- Upper half of a strain relief that grips a robot's tether, so that no pull reaches the plugs.
- Datum: the parting face, with x along the tether.
- Tether: 16 mm across, rubber sheathed; it may be squeezed by 1 mm.
- Lower half: 136 mm long, 35 mm wide, with a bed 15 mm across, M4 threads at x ±48, y ±12 and 4 mm holes at x ±36, y ±12.5.
- A 1.5 mm wire lanyard passes through one of those holes, and must be able to use any of them.
- Pull: about 100 N from the hanging tether, with jerks.
- Handled with gloves, in ash.
- 40 a year.

I want a long, gentle grip, because a short clamp would cut into the sheath. Half of a 35 mm round bar, 136 mm long, gives a smooth body that doesn't snag once its edges are broken. Its bed is 15 mm across, so the closed halves squeeze the 16 mm tether by 1 mm and meet metal on metal; nobody can crush the cable by overtightening.

The screws stand only 12 mm from the middle, where the round back slopes away. Each therefore gets a flat-floored pocket 22 mm long, cut down to 6 mm above the parting face. It leaves 5 mm round the screw's axis and runs on 12 mm toward the end. Its end walls run straight out of the side: if they curved round to close it, they would leave sharp points of about 30° where they break out of the round back, and these catch gloves. Four 4 mm holes match the lower half, so the lanyard fits whichever way round the clamp is put on.

Aluminium 6061 mills easily and is light on the lanyard. The grip under jerks is to be tested.

The bed's mouths are rounded by 3 mm, because a square edge there, just where the hanging tether bends and jerks, can cut the sheath. That leaves 130 mm of full grip. I ask the lower half's designer for the same 3 mm at both its mouths, or the tether still bends over a sharp edge on that side.

The ends of the round back are rounded by 0.5 mm. All other edges are broken by 0.5 mm by hand after milling, and aren't drawn so. The 4 mm holes need it most: the outer side of their rims comes out of the back at about 34°, where gloves and the lanyard rub.

The part in FreeCAD (millimetres):

```python
"""Clamp top. Half of the tether's strain relief, whose bore is 1 under the tether's size; z = 0 is the parting face."""

import math

import FreeCAD as App
import Part
from FreeCAD import Vector

CLEARANCE = {2: 2.4, 2.5: 2.9, 3: 3.4, 4: 4.5, 5: 5.5, 6: 6.6, 8: 9}
RIGHT = Vector(1, 0, 0)
CORNERS = [(sx, sy) for sx in (1, -1) for sy in (1, -1)]
CLAMP_D = 35
CLAMP_BORE = 15
CLAMP_L = 136
CLAMP_SCREW = (48, 12)
CLAMP_POCKET = (10, 12)  # diameter of the pocket round each screw, and how far it runs on toward the end
CLAMP_MOUTH, CLAMP_EDGE = 3, 0.5  # rounds of the bed's mouths, where the tether bends, and of the back's ends
CLAMP_EYE = (-36, 12.5)


def grid(x, y, z, at=(0, 0)):
    """The four corners of a rectangle."""
    return [Vector(at[0] + sx * x, at[1] + sy * y, z) for sx, sy in CORNERS]


def clamp_end(s):
    """One end of the lengthwise section, from the bore out to the back."""
    end, bore, back = CLAMP_L / 2, CLAMP_BORE / 2, CLAMP_D / 2
    mouth_mid = CLAMP_MOUTH * (1 - math.sqrt(0.5))
    edge_mid = CLAMP_EDGE * (1 - math.sqrt(0.5))
    mouth = Vector(s * end, bore + CLAMP_MOUTH, 0)
    edge = Vector(s * end, back - CLAMP_EDGE, 0)
    # all other edges are broken by 0.5 by hand after milling
    return [
        Part.Arc(Vector(s * (end - CLAMP_MOUTH), bore, 0), Vector(s * (end - mouth_mid), bore + mouth_mid, 0), mouth).toShape(),
        Part.LineSegment(mouth, edge).toShape(),
        Part.Arc(edge, Vector(s * (end - edge_mid), back - edge_mid, 0), Vector(s * (end - CLAMP_EDGE), back, 0)).toShape(),
    ]


def clamp_profile():
    """Half of the lengthwise section, with its rounded corners."""
    x_bore, x_back = CLAMP_L / 2 - CLAMP_MOUTH, CLAMP_L / 2 - CLAMP_EDGE
    bore = Part.LineSegment(Vector(-x_bore, CLAMP_BORE / 2, 0), Vector(x_bore, CLAMP_BORE / 2, 0)).toShape()
    back = Part.LineSegment(Vector(x_back, CLAMP_D / 2, 0), Vector(-x_back, CLAMP_D / 2, 0)).toShape()
    return Part.Face(Part.Wire([bore] + clamp_end(1) + [back] + clamp_end(-1)[::-1]))


part = clamp_profile().revolve(Vector(0, 0, 0), RIGHT, 180)

cutters = [Part.makeCylinder(CLEARANCE[4] / 2, CLAMP_D / 2, p) for p in grid(*CLAMP_SCREW, 0)]
cutters += [Part.makeCylinder(4 / 2, CLAMP_D / 2, p) for p in grid(*CLAMP_EYE, 0)]

# Each pocket runs on past the back, so that its end walls leave no sharp points there
seat_depth = CLAMP_D / 2 - 6
length = sum(CLAMP_POCKET)
pocket = Part.makeBox(length, CLAMP_D, seat_depth, Vector(-length / 2, -CLAMP_D / 2, 0))
uprights = [e for e in pocket.Edges if e.BoundBox.ZLength > seat_depth / 2]
pocket = pocket.makeFillet(CLAMP_POCKET[0] / 2, uprights)
pocket_x = CLAMP_SCREW[0] + CLAMP_POCKET[1] / 2
pocket_y = CLAMP_SCREW[1] + (CLAMP_D - CLAMP_POCKET[0]) / 2
cutters += [pocket.translated(p) for p in grid(pocket_x, pocket_y, CLAMP_D / 2 - seat_depth)]

result = part.cut(cutters).removeSplitter()
Part.show(result)
```
